A robot's cable harness, a loose bundle about 17 mm across, passes through the hollow steel pivot of the elbow. The joint swings through 180° all day, and the cables rub on whatever lines the hole. Design that lining.

The pivot's bore is Ø53 and 22 mm long from its outer face to its inner end. The outer face carries six screws on Ø78 with 7 mm heads, 4 mm high. Behind the inner end there is free space of Ø68 for 5 mm or more.

It has to go in from the outer face by hand, after the pivot is mounted and before the cables are laid, and then stay put without tools or adhesive. Leave as much of the bore open as you can. Dry, indoors, 300 a year.

Acetal is smooth against cable braid and springy enough to snap in. At this number it is turned from tube, with no mould.

The wall is 1.35 mm, which keeps a 50 mm opening. A Ø61 lip, 2 mm thick, rests on the pivot's outer face and stays inside the screw heads, whose inner edges lie on Ø71. At the other end a barb of Ø53.9 catches behind the pivot. It sits 22.2 mm from the lip, so the bush has 0.2 mm of play along the 22 mm bore.

Going in, the barb must shrink by 0.9 mm, so it is cut into eight fingers. Bending inward by 0.45 mm strains them by about 1% at the root, which acetal takes. A taper leads the barb into the bore. Both inner edges are chamfered where the cables bend over them.

A closed ring would not go in by hand. Squeezing it by 0.45 mm all round takes about 6 N per mm of rim, or 1000 N; up the 19° taper, with friction of 0.2, that is a push of some 600 N. So eight slots, 1 mm wide and 18 mm long, are sawn in from the barb's end, with their inner edges chamfered by 0.4 mm for the braid. Each finger bends inward at about 11 N, and all eight at a push of about 50 N.

The body is Ø52.7, which gives it 0.3 mm of play in the bore. Acetal outgrows the steel by 0.005 mm per degree, so 4 °C of warmth would use up a close fit of 0.02 mm; 0.3 mm lasts for 60 °C.

The model, in build123d:

```python
"""Elbow bush."""

import math
from build123d import *

DRAFT = 1.2
LEAD_IN = 0.5  # chamfer at the mouth of each fit
BUSH_PLAY = 0.3  # off the body's diameter: acetal outgrows the steel bore by 0.005 per degree
ELBOW_BEARING = (60, 78, 10)
ARM_PAD = 53
PIVOT_FLANGE = (87, 3)
PIVOT_BORE = 53
BUSH_WALL = 1.5  # from the pivot's bore to the opening, with the play
BUSH_LIP = (8, 2)
BARB_L = 3
SLOTS, SLOT, SLOT_EASE = 8, (1, 18), 0.4  # sawn in from the barb's end: number, width and length, and chamfer of their inner edges
ELBOW_HALF = 44
Z = Vector(0, 0, 1)
PITCH = {3: 0.5, 4: 0.7, 5: 0.8, 6: 1, 8: 1.25, 12: 1, 16: 1.5, 22: 1.5, 27: 1.5}  # from M12 up, fine threads


def slope(length, angle=DRAFT):
    return length * math.tan(math.radians(angle))


def seat(at, way, toward=None):
    """A place with its z along way and its x along toward."""
    return Plane(at, x_dir=toward, z_dir=way).location


def polygon(points):
    return Face(Wire.make_polygon(points))


def wrap(circles, inset=0):
    """The outline that runs anticlockwise round circles (x, y, r) on their tangents; a negative r is a hollow."""
    circles = [(Vector(x, y), r - inset) for x, y, r in circles]
    normals, edges = [], []
    for (a, ra), (b, rb) in zip(circles, circles[1:] + circles[:1]):
        heading = math.atan2((b - a).Y, (b - a).X) + math.asin((ra - rb) / (b - a).length)
        normals.append(Vector(math.sin(heading), -math.cos(heading)))
    for k, (centre, r) in enumerate(circles):
        before, after, (following, r_next) = normals[k - 1], normals[k], circles[(k + 1) % len(circles)]
        edges.append(Edge.make_tangent_arc(centre + before * r, Z.cross(before), centre + after * r))
        edges.append(Edge.make_line(centre + after * r, following + after * r_next))
    return Face(Wire(edges))


def push(face, way, amount, taper=0, mode=Mode.ADD):
    """Extrudes a placed face along way."""
    return extrude(face if face.normal_at().dot(way) > 0 else -face, amount, taper=taper, mode=mode)


def spun(profile, at=(0, 0, 0), way=Z):
    """The solid that a profile of (diameter, height) sweeps about an axis through at."""
    return Solid.revolve(seat(at, way) * (Plane.XZ * polygon([(d / 2, z) for d, z in profile])), 360, Axis(at, way))


def eased(profile, *marked, size=LEAD_IN):
    """A profile of (diameter, height) with a chamfer at each marked corner."""
    out = []
    for k, (d, z) in enumerate(profile):
        if k not in marked:
            out.append((d, z))
            continue
        for d_next, z_next in (profile[k - 1], profile[(k + 1) % len(profile)]):
            share = size / math.hypot((d_next - d) / 2, z_next - z)
            out.append((d + (d_next - d) * share, z + (z_next - z) * share))
    return out


def machine(features):
    """Cuts sets of holes into the part that is being built."""
    for h in features:
        if h.kind == "mark":
            start, end = h.points
            push(seat(start, h.way, end - start) * wrap([(0, 0, h.d / 2), ((end - start).length, 0, h.d / 2)]), -h.way, h.depth, mode=Mode.SUBTRACT)
            continue
        wall = [(h.d, 0), (h.d, -h.depth), (0, -h.depth)]
        if h.kind == "tap":
            core, end = h.d - PITCH[h.d], h.depth + 2.5 * PITCH[h.d]
            wall = [*wall[:2], (core, -h.depth), (core, -end), (0, -end - slope(core / 2, 20))]
        elif h.kind in ("bore", "ream"):
            wall = [(h.d + 2 * LEAD_IN, 0), (h.d, -LEAD_IN), *wall[1:]]
        elif h.kind == "spot":
            wall = [(h.d, h.depth), (h.d, 0), (0, 0)]
        add([spun([(0, wall[0][1]), *wall], p, h.way) for p in h.points], mode=Mode.SUBTRACT)


def bush_profile(seat_d, length, catch):
    """A cable bush, whose barb snaps behind its seat."""
    bore, outside, barb, lip, end = seat_d - 2 * BUSH_WALL, seat_d - BUSH_PLAY, seat_d + 2 * catch, seat_d + BUSH_LIP[0], -length - BARB_L
    return eased([(bore, end), (seat_d - 0.6, end), (barb, -length - 0.8), (barb, -length), (outside, -length), (outside, 0), (lip, 0), (lip, BUSH_LIP[1]), (bore, BUSH_LIP[1])], 0, 8)


def saw_slot(end):
    """What a slot at +x takes away, from the barb's end; it widens into the opening, which chamfers its inner edges."""
    opening, (width, length), sections = PIVOT_BORE / 2 - BUSH_WALL, SLOT, []
    for x, grow in ((opening - 1, SLOT_EASE + 1), (opening + SLOT_EASE, 0), (PIVOT_BORE / 2 + 1, 0)):
        half, top = width / 2 + grow, end + length + grow
        sections.append(Wire.make_polygon([(x, -half, end - 1), (x, half, end - 1), (x, half, top), (x, -half, top)]))
    return Solid.make_loft(sections, ruled=True)


ELBOW_BUSH = bush_profile(PIVOT_BORE, ARM_PAD + PIVOT_FLANGE[1] - ELBOW_HALF + ELBOW_BEARING[2] + 0.2, 0.45)
profile = ELBOW_BUSH
holes = ()

with BuildPart() as piece:
    with BuildSketch(Plane.XZ):
        add(polygon([(d / 2, z) for d, z in profile]))
    revolve(axis=Axis.Z)
    machine(holes)
    slot = saw_slot(min(z for _, z in profile))
    add([Rot(0, 0, 360 * (k + 0.5) / SLOTS) * slot for k in range(SLOTS)], mode=Mode.SUBTRACT)  # leaves the fingers that snap in

result = piece.part
```
